Where a servo's lead leaves its case, something must keep splashes out and keep a 20 N tug off the solder joints. Datum: middle of the lead, in the outer face of the end wall; x points into the case, z up.
- Lead: three cores of 1.3 mm, side by side, flat.
- Wall: 1.2 mm thick, with a notch open at the top. Its foot is 5.7 wide at z = -1.45 and its flanks open by 3 degrees each.
- A metal case closes the notch from above: a lip at z = 1.4 that begins at x = 0.9, and a shoulder at z = 2.7 outside it. A 0.6 mm sealing cord runs round the lip, under the shoulder, and crosses the notch.
- Inside: floor at z = -3.8, circuit board at 1.5. The feet of two screw posts, one on each side of the notch, stand 8.9 apart and reach up to z = -2.5.
- Outside: 10 mm free beyond the wall.
- The lead is bent often at the exit. It is threaded before soldering.
- 100,000 a year.

It has to seal, grip and bend, so it is one moulded block of nitrile rubber.

The neck in the notch is 0.15 mm oversize on each side and at the foot, and it is pressed from above by the metal lip and shoulder. Its top is stepped: it fills the space under the shoulder, and leaves a channel where the sealing cord crosses, so rubber backs the cord over the gap in the wall.

A flange on each side of the wall holds it in place. The outer one is 0.8 mm thick and covers the notch. The inner one takes the tug, so it is 1.6 thick and 8.8 wide, 1.5 mm beyond the notch's foot on each side. It ends at z = 1.4, just under the board.

The cores run through three joined holes of 1.1 mm, which squeeze each by 15%. Whether that grip alone holds 20 N needs a pull test. Outside, the block carries on for 4.3 mm, so the lead bends past the wall's edge and not over it.

CAD program (FreeCAD, mm):

```python
"""Strain relief. Its origin lies on the lead's middle, in the outer face of the end wall."""

import math
import FreeCAD as App
import Part
from FreeCAD import Vector

CASE_L = 40
BOTTOM_H = 7.6
LIP_L = 38.2
LOWER_LIP_H = 1.3
SEAM = 0.1  # the end wall stops this far short of the metal case's shoulder
SEAL_CORD = 0.6
SEAL_GAP = 0.45
TUB_L = 37.6
LEAD_Z = 4.9
CORE_D = 1.3
NOTCH_W, NOTCH_Z, NOTCH_DRAFT = 5.7, 3.45, 3
RELIEF_L, RELIEF_W, RELIEF_H, RELIEF_R = 4.3, 6.2, 3.4, 0.6
RELIEF_SQUEEZE, RELIEF_BORE_D, RELIEF_WAIST = 0.15, 1.1, 0.3  # 0.15 a side on the neck and 15% on each core
FLANGE_T, FLANGE_W, FLANGE_Z = 0.8, 7.4, 2.8
ANCHOR_T, ANCHOR_W, ANCHOR_Z = 1.6, 8.8, 2  # the inner flange takes a tug on the lead


def rounded_block(x, length, width, foot, top):
    """A block along x, with its four long edges rounded."""
    block = Part.makeBox(length, width, top - foot, Vector(x, -width / 2, foot))
    return block.makeFillet(RELIEF_R, [e for e in block.Edges if e.BoundBox.XLength > length / 2])


def notch_points(top, grown=0):
    """The cable notch in the end wall, as (y, z), with z from the case's underside."""
    half, flare = NOTCH_W / 2 + grown, (top - NOTCH_Z) * math.tan(math.radians(NOTCH_DRAFT))
    return [(-half, NOTCH_Z - grown), (half, NOTCH_Z - grown), (half + flare, top), (-half - flare, top)]


def neck(top, length):
    """The part of the relief that fills the notch, from the wall's outer face inwards."""
    points = [Vector(0, y, z - LEAD_Z) for y, z in notch_points(top, RELIEF_SQUEEZE)]
    return Part.Face(Part.makePolygon(points + points[:1])).extrude(Vector(length, 0, 0))


def lead_passage(x):
    """Three joined holes, each a little smaller than its core."""
    r, w = RELIEF_BORE_D / 2, RELIEF_WAIST / 2
    reach = math.sqrt(r**2 - w**2)  # from a hole's middle to where the waist meets it

    def arc(*points):
        return Part.Arc(*[Vector(x, y, z) for y, z in points]).toShape()

    def line(y1, y2, z):
        return Part.LineSegment(Vector(x, y1, z), Vector(x, y2, z)).toShape()

    return Part.Face(Part.Wire([
        arc((-CORE_D + reach, w), (-CORE_D - r, 0), (-CORE_D + reach, -w)),
        line(-CORE_D + reach, -reach, -w),
        arc((-reach, -w), (0, -r), (reach, -w)),
        line(reach, CORE_D - reach, -w),
        arc((CORE_D - reach, -w), (CORE_D + r, 0), (CORE_D - reach, w)),
        line(CORE_D - reach, reach, w),
        arc((reach, w), (0, r), (-reach, w)),
        line(-reach, -CORE_D + reach, w),
    ]))


wall, lip_end = (CASE_L - TUB_L) / 2 + 0.1, BOTTOM_H - LOWER_LIP_H
relief = rounded_block(-RELIEF_L, RELIEF_L, RELIEF_W, -RELIEF_H / 2, RELIEF_H / 2)
parts = []
# a flange on each side of the wall
for x, thickness, width, foot, top in ((-FLANGE_T, FLANGE_T, FLANGE_W, FLANGE_Z, BOTTOM_H), (wall, ANCHOR_T, ANCHOR_W, ANCHOR_Z, lip_end)):
    parts.append(rounded_block(x, thickness, width, foot - LEAD_Z, top - LEAD_Z))
# the neck is squeezed into the notch, and by the metal case's lip and shoulder; it backs the sealing cord
for top, length in ((lip_end + RELIEF_SQUEEZE, wall), (BOTTOM_H - SEAL_CORD - SEAM, (CASE_L - LIP_L) / 2),
                    (BOTTOM_H + RELIEF_SQUEEZE, (CASE_L - LIP_L) / 2 - SEAL_GAP)):
    parts.append(neck(top, length))
relief = relief.multiFuse(parts).removeSplitter()
# the passage runs past both ends
relief = relief.cut(lead_passage(-RELIEF_L - 1).extrude(Vector(2 * RELIEF_L + 2, 0, 0)))

result = relief.removeSplitter()
Part.show(result)
```
